This cradle carries a camcorder of up to 1 kg under a drone and tilts with it. From the point where the tilt axis crosses the craft's middle (x forward, y left, z up, in mm), a shaft on each side has a 23 mm flange lying against the cradle's inner face at y ±91, an 8 mm pilot, and three M3 screws on a 15 mm circle, one of them straight above the axis. On the left a pulley bears on the outer face at y 94; bearing blocks begin at y ±109, and the shafts' 5 mm wide bearings lie flush with that face. The camera stands on a 2 mm pad with its base at z −34. Its 1/4-20 screw, with a 9 mm deep head below, sits at x −16, y 19, and must slide 5 mm fore and aft for balance. Flat ground is at z −84 when landing. A hard landing multiplies the camera's 10 N by ten. 100 a year.

One folded sheet gives a floor and two cheeks in line, with no joints to work loose. I use 3 mm 5052-H32 because it folds at a 3 mm inside radius without cracking. The shaft bores are reamed after folding, so they line up.

The floor's underside is at z −39, which leaves 36 mm from the camera screw's head to the ground. The cheeks rise from behind the axis and rake forward to 12 mm radius eyes around the shafts. Their outer faces are at y ±94, and the pulley bears on the left one.

The camera screw has a 6.5 mm wide slot across the floor, crossed at y 19 by a short one that gives the 5 mm each way. That is the weakest place: 56 mm of width remains. The cradle hangs between bearings centred at y ±111.5, so 100 N there gives 100 × 92.5 × 130.5 / 223 = 5400 N mm and bends it to about 64 MPa, two fifths of the sheet's minimum yield of 160 MPa. Further slots in the floor and a window in each cheek save weight.

The model, in FreeCAD:

```python
"""Camera tray."""

import math
import FreeCAD as App
import Part
from FreeCAD import Vector

M3_HOLE = 3.4
STUB_D = 8
STUB_PCD = 15
TRAY_T = 3
CHEEK_Y, CHEEK_R, CHEEK_X, BEND_R = 91, 12, (-59, -15), 3
CHEEK_WINDOW = ((-39, -24), (-17, -24), (-17, -7))
TRAY_Z = -39  # its underside
TRAY_REAR, TRAY_FRONT = (-75, 64), (3, 74)
TRAY_SLOTS = ((-56, 60, 37, 5), (-33, 61, 32, 5), (-13, 66, 24, 7))  # x, y, length, width; one on each side
TRAY_MID_SLOT, CAMERA_SLOT = (-42, 64, 5), (-16, 68, 6.5)  # x, length, width; the latter for a 1/4-20 UNC screw
CAMERA_Y = 19
CAMERA_TRIM = 5  # a cross slot under the screw's head lets the camera slide so far fore or aft, to balance it
SIDES = (1, -1)


def polar(radius, angle):
    return radius * math.cos(math.radians(angle)), radius * math.sin(math.radians(angle))


STUB_HOLES = [polar(STUB_PCD / 2, angle) for angle in (0, 120, 240)]


def tray_slot(x, y, length, width, angle=90):
    """A cutter through the floor; length is overall."""
    r = width / 2
    c = length / 2 - r
    outline = Part.Wire([
        Part.LineSegment(Vector(-c, -r, 0), Vector(c, -r, 0)).toShape(),
        Part.Arc(Vector(c, -r, 0), Vector(c + r, 0, 0), Vector(c, r, 0)).toShape(),
        Part.LineSegment(Vector(c, r, 0), Vector(-c, r, 0)).toShape(),
        Part.Arc(Vector(-c, r, 0), Vector(-c - r, 0, 0), Vector(-c, -r, 0)).toShape(),
    ])
    slot = Part.Face(outline).extrude(Vector(0, 0, TRAY_T))
    slot.Placement = App.Placement(Vector(x, y, TRAY_Z), App.Rotation(Vector(0, 0, 1), angle))
    return slot


def tray_floor():
    edge = CHEEK_Y - BEND_R
    half = [TRAY_FRONT, (CHEEK_X[1], edge - 2), (CHEEK_X[1], edge), (CHEEK_X[0], edge), (CHEEK_X[0], edge - 2), TRAY_REAR]
    points = [Vector(x, y, TRAY_Z) for x, y in half + [(x, -y) for x, y in half[::-1]]]
    floor = Part.Face(Part.makePolygon(points + points[:1])).extrude(Vector(0, 0, TRAY_T))
    corners = [e for e in floor.Edges if e.BoundBox.ZLength > TRAY_T / 2 and abs(e.CenterOfMass.y) < edge - 3]
    floor = floor.makeFillet(8, corners)
    slots = [tray_slot(x, side * y, length, width) for x, y, length, width in TRAY_SLOTS for side in SIDES]
    slots += [tray_slot(x, 0, length, width) for x, length, width in (TRAY_MID_SLOT, CAMERA_SLOT)]
    slots.append(tray_slot(CAMERA_SLOT[0], CAMERA_Y, 2 * CAMERA_TRIM + CAMERA_SLOT[2], CAMERA_SLOT[2], angle=0))
    return floor.cut(slots)


CHEEK_ROOT = TRAY_Z + TRAY_T + BEND_R


def tray_cheek():
    """A cheek from the end of its bend up, raked forward to the tilt axis."""
    def at(point):
        return Vector(point[0], CHEEK_Y, point[1])

    thickness = Vector(0, TRAY_T, 0)
    feet = [(x, CHEEK_ROOT + 2) for x in CHEEK_X]
    touch = [polar(CHEEK_R, math.degrees(math.atan2(z, x) + side * math.acos(CHEEK_R / math.hypot(x, z)))) for (x, z), side in zip(feet, (-1, 1))]
    sides = Part.makePolygon([at(p) for p in (touch[0], feet[0], (CHEEK_X[0], CHEEK_ROOT), (CHEEK_X[1], CHEEK_ROOT), feet[1], touch[1])])
    top = Part.Arc(at(touch[1]), at(polar(CHEEK_R, 45)), at(touch[0])).toShape()
    cheek = Part.Face(Part.Wire(sides.Edges + [top])).extrude(thickness)

    window = Part.Face(Part.makePolygon([at(p) for p in CHEEK_WINDOW + CHEEK_WINDOW[:1]])).extrude(thickness)
    window = window.makeFillet(2, [e for e in window.Edges if e.BoundBox.YLength > TRAY_T / 2])
    bore = Part.makeCylinder(STUB_D / 2, TRAY_T, at((0, 0)), Vector(0, 1, 0))
    holes = [Part.makeCylinder(M3_HOLE / 2, TRAY_T, at((y, x)), Vector(0, 1, 0)) for x, y in STUB_HOLES]
    return cheek.cut([window, bore] + holes)


def tray_bend():
    """The quarter bend from the floor up to a cheek."""
    def at(radius, angle):
        y, z = polar(radius, angle)
        return Vector(CHEEK_X[0], CHEEK_Y - BEND_R + y, CHEEK_ROOT + z)

    outer = BEND_R + TRAY_T
    profile = Part.Wire([
        Part.Arc(at(outer, -90), at(outer, -45), at(outer, 0)).toShape(),
        Part.LineSegment(at(outer, 0), at(BEND_R, 0)).toShape(),
        Part.Arc(at(BEND_R, 0), at(BEND_R, -45), at(BEND_R, -90)).toShape(),
        Part.LineSegment(at(BEND_R, -90), at(outer, -90)).toShape(),
    ])
    return Part.Face(profile).extrude(Vector(CHEEK_X[1] - CHEEK_X[0], 0, 0))


floor, cheek, bend = tray_floor(), tray_cheek(), tray_bend()
flanks = [cheek, bend] + [s.mirror(Vector(0, 0, 0), Vector(0, 1, 0)) for s in (cheek, bend)]
tray = floor.multiFuse(flanks).removeSplitter()

result = tray
Part.show(result)
```
